We need the gripping skin for the middle link of a robot finger: 40 a year, for dry exhibition halls. It must yield to odd shapes, grip by friction under about 19 N, and be replaceable without glue.

Measure from the link's lower pivot, z toward the fingertip, x toward the grip. The hard core is 24.8 mm wide, with its front at x = 4.4 and a round end of 8.4 radius about z = 36. Its back slopes from x = -9.9 at z = 14 to that round end. The skin starts on a collar at z = 14, which reaches x = 6. Below that, keep outside a 12.4 radius about the lower pivot. A hard spine, 16 wide, runs up the back, with a bar 23 wide from z = 25 to 31. A cover plate 20 wide will clamp the skin's edges beside the spine. At z = 36 the next link swings in a slot 18 wide, between discs 12 across.

A skin that yields and grips has to be rubber, so this is a soft UV-curing resin. It is printed on its open back with the cushion up.

The sleeve is 1.5 mm thick and 28 mm wide outside, and slips over the core with 0.1 mm a side. Its back is open for the spine and the bar. That leaves about 1.9 mm of edge on each side under the cover plate, which holds it without glue.

On the grip side a hollow cushion, 19 mm wide and crowned, reaches x = 14. That is 8 mm ahead of the sleeve, so it can dent before the object meets the hard core. A 1.5 mm hole in each side drains the hollow. The upper end is cut away for the next link's slot and for its discs. The slot also cuts into the foot of the cushion's upper wall. A hollow that only followed the cushion's outside would leave that foot 0.5 mm thick where it stands on the core, so it could tear there or fold into the slot. The hollow is therefore cut back to end 13.4 mm from the pivot at z = 36, which leaves the full 1.5 mm. Each flank has a shallow 2.4 mm dimple.

CAD program (CadQuery, mm):

```python
"""Middle pad."""

import math
import cadquery as cq

RUBBER = 1.5
SLIP = 0.1
LENGTH, BACK, FRONT, HALF = 36, 11.5, 6, 14
KNUCKLE, EDGE, ROOT = 10, 3.5, 14
PIN = (0, 19)
BRIDGE, BRIDGE_TOP = (25, 31), 11.5
BULGE_AT, BULGE_R, BULGE_HALF, BULGE_CROWN, BULGE_EDGE = (5, 17), 9, 9.5, 40, 3
VENT = (8.5, 16.5)
NECK_BLEND_R = 3
VENT_D = 1.5
DIMPLE_D, DIMPLE_DEPTH = 2.4, 0.8
SPINE_HALF = 8
SPINE_DEPTH = 2.5
MIDDLE_PIVOT_SEAT = 12.4
TIP_PIVOT_HALF, TIP_PIVOT_SEAT, TIP_PIVOT_DISC = 8.5, 11.9, 12
FORK_GAP = 0.5
FAR = 150


def turned(point, angle):
    """A point (x, z) turned toward the grip."""
    c, s = math.cos(math.radians(angle)), math.sin(math.radians(angle))
    return point[0] * c + point[1] * s, point[1] * c - point[0] * s


def both(size):
    return -size, size


def block(x, y, z):
    middle = tuple(sum(span) / 2 for span in (x, y, z))
    return cq.Workplane("XY", origin=middle).box(*(abs(b - a) for a, b in (x, y, z)))


def barrel(at, r, y):
    """A cylinder along y about (x, z)."""
    return cq.Workplane("XZ", origin=(at[0], max(y), at[1])).circle(r).extrude(abs(y[1] - y[0]))


def cushion(inset=0):
    """A crowned pad, revolved from half its section: r across, y along its axis."""
    r, half, crown = BULGE_R - inset, BULGE_HALF - inset, BULGE_CROWN - inset
    rim = r - crown + math.sqrt(crown ** 2 - half ** 2)
    section = (
        cq.Sketch()
        .segment((rim, -half), (0, -half))
        .segment((0, -half), (0, half))
        .segment((0, half), (rim, half))
        .arc((rim, half), (r, 0), (rim, -half))
        .assemble()
        .vertices(">X")
        .fillet(BULGE_EDGE - inset)
    )
    plane = cq.Plane(origin=(BULGE_AT[0], 0, BULGE_AT[1]), xDir=(-1, 0, 0), normal=(0, 0, -1))
    return cq.Workplane(plane).placeSketch(section).revolve(360, (0, 0, 0), (0, 1, 0))


def shank(inset=0):
    """The phalanx from its root to the end of its knuckle: the rubber's outside, or with an inset its inside and the core."""
    r, front, half, low = KNUCKLE - inset, FRONT - inset, HALF - inset, ROOT - 6
    lean = math.degrees(math.atan2(BACK - KNUCKLE, LENGTH - ROOT))
    touch = turned((-r, 0), lean)
    nape, throat = (touch[0], LENGTH + touch[1]), (front, LENGTH - math.sqrt(r ** 2 - front ** 2))
    heel = (nape[0] - (nape[1] - low) * math.tan(math.radians(lean)), low)
    return (
        cq.Workplane("XZ", origin=(0, half, 0))
        .polyline([nape, heel, (front, low), throat])
        .threePointArc((0, LENGTH + r), nape)
        .close()
        .extrude(2 * half)
        .edges("|Y")
        .edges(cq.selectors.NearestToPointSelector((throat[0], 0, throat[1])))
        .fillet(NECK_BLEND_R + inset)
        .faces("<Y or >Y")
        .edges("not <Z")
        .fillet(EDGE - inset)
        .cut(block(both(FAR), both(FAR), (-FAR, ROOT)))
    )


def spine(grow=0):
    """Where the core comes up through the rubber, under the back plate."""
    return block((-FAR, SPINE_DEPTH - KNUCKLE), both(SPINE_HALF + grow), (0, BRIDGE[0]))


def bridge(grow=0):
    """The white bar across the back, behind the fork."""
    return block((-BRIDGE_TOP - grow, SPINE_DEPTH - KNUCKLE), both(HALF - EDGE + 1 + grow), (BRIDGE[0] - grow, BRIDGE[1] + grow))


def fork_room():
    """The room for the next tongue."""
    half = TIP_PIVOT_HALF + FORK_GAP
    return barrel((0, LENGTH), TIP_PIVOT_SEAT, both(half)).union(
        block(both(TIP_PIVOT_SEAT), both(half), (BRIDGE[1], BRIDGE[1] + 2 * TIP_PIVOT_SEAT))
    )


def middle_seat(grow):
    """What the middle pad stands on: the collar, and the knuckle below it."""
    return barrel((0, 0), MIDDLE_PIVOT_SEAT + grow, both(FAR)).union(
        block((-30, FRONT + grow), both(FAR), (0, ROOT + grow))
    )


bulge = cushion().cut(block((-FAR, 0), both(FAR), both(FAR))).cut(middle_seat(0))
hollow = (
    cushion(RUBBER)
    .cut(block((-FAR, 1), both(FAR), both(FAR)))
    .cut(middle_seat(RUBBER))
    .cut(barrel((0, LENGTH), TIP_PIVOT_SEAT + RUBBER, both(FAR)))  # keeps the upper wall's foot at full thickness beside the next link's slot
)
part = (
    shank()
    .union(bulge)
    .cut(shank(RUBBER))
    .cut(hollow)
    .cut(spine(SLIP))
    .cut(bridge(SLIP))
    .cut(fork_room())
    .cut(barrel((0, LENGTH), TIP_PIVOT_DISC / 2 + SLIP, both(FAR)))
    .cut(barrel(VENT, VENT_D / 2, both(FAR)))
)
for way in (-1, 1):
    part = part.cut(barrel(PIN, DIMPLE_D / 2, (way * (HALF - DIMPLE_DEPTH), way * FAR)))

result = part
```
